Two blocks stand on either side of a person's thigh, and this part bridges them to make one arch of a motion-tracking frame. Each block is 38 mm wide along the limb and 57 mm across it, and has two M4 threads in its flat top, 12 and 37 mm in from its outer face. The arch must adjust from 135 to 170 mm over the outer faces, with the first block as the fixed end, and then hold its width while the wearer walks. A reflective ball on an M4 stud, 10 mm long with a nut below, belongs midway when the arch is set to 140 mm. Screw heads are 7.6 mm across. It is worn indoors over clothing, and 100 are needed a year.

Only one end needs to move. The fixed end has two plain 4.5 mm holes, 12 and 37 mm from the bar's end; the other has one long slot for both screws of the second block. Two screws in a slot keep that block square at every width.

The slot's screw centres run from 82 to 169 mm. With the screws 25 mm apart, the slot allows 119 to 181 mm. Below about 131 mm the second block would meet the ball's nut, which still leaves more than the 135 to 170 asked for. The ball's hole is at 70 mm, half of 140.

The bar is 178 mm long, 30 mm wide and 6 mm thick. Along the slot a recess 10 mm wide and 2 mm deep takes the screw heads, leaving 4 mm under them and 10 mm of full thickness on each side.

It is printed flat in PLA, so its layers run along the span and bending doesn't pull them apart. The 6 mm thickness also leaves 4 mm of the stud for the nut.

CAD program (CadQuery, mm):

```python
"""Thigh diameter bar."""

import cadquery as cq

CLEAR = {2: 2.4, 3: 3.4, 4: 4.5, 5: 5.5}
BLOCK_HOLES = (12, 37)
PRINT_T = 6
DIAMETER_BAR_W = 30
THIGH_BAR_L = 178
THIGH_WIDTH = 140
RECESS_W = 10
RECESS_DEPTH = 2

length = THIGH_BAR_L
width = THIGH_WIDTH

slot_start, slot_end = width / 2 + 12, length - 9
slot_travel = slot_end - slot_start
slot_middle = ((slot_start + slot_end) / 2, 0)

bar = (
    cq.Workplane("XY")
    .box(length, DIAMETER_BAR_W, PRINT_T, centered=(False, True, False))
    .edges("|Z")
    .fillet(2)
    .faces(">Z")
    .edges()
    .chamfer(1)
)

bar = (
    bar.faces(">Z")
    .workplane(origin=(0, 0, PRINT_T))
    .pushPoints([slot_middle])
    .slot2D(slot_travel + CLEAR[4], CLEAR[4])
    .cutThruAll()
    .faces(">Z")
    .workplane(origin=(0, 0, PRINT_T))
    .pushPoints([slot_middle])
    .slot2D(slot_travel + RECESS_W, RECESS_W)
    .cutBlind(-RECESS_DEPTH)
    .faces(">Z")
    .workplane(origin=(0, 0, PRINT_T))
    .pushPoints([(x, 0) for x in (*BLOCK_HOLES, width / 2)])
    .hole(CLEAR[4])
)

result = bar
```
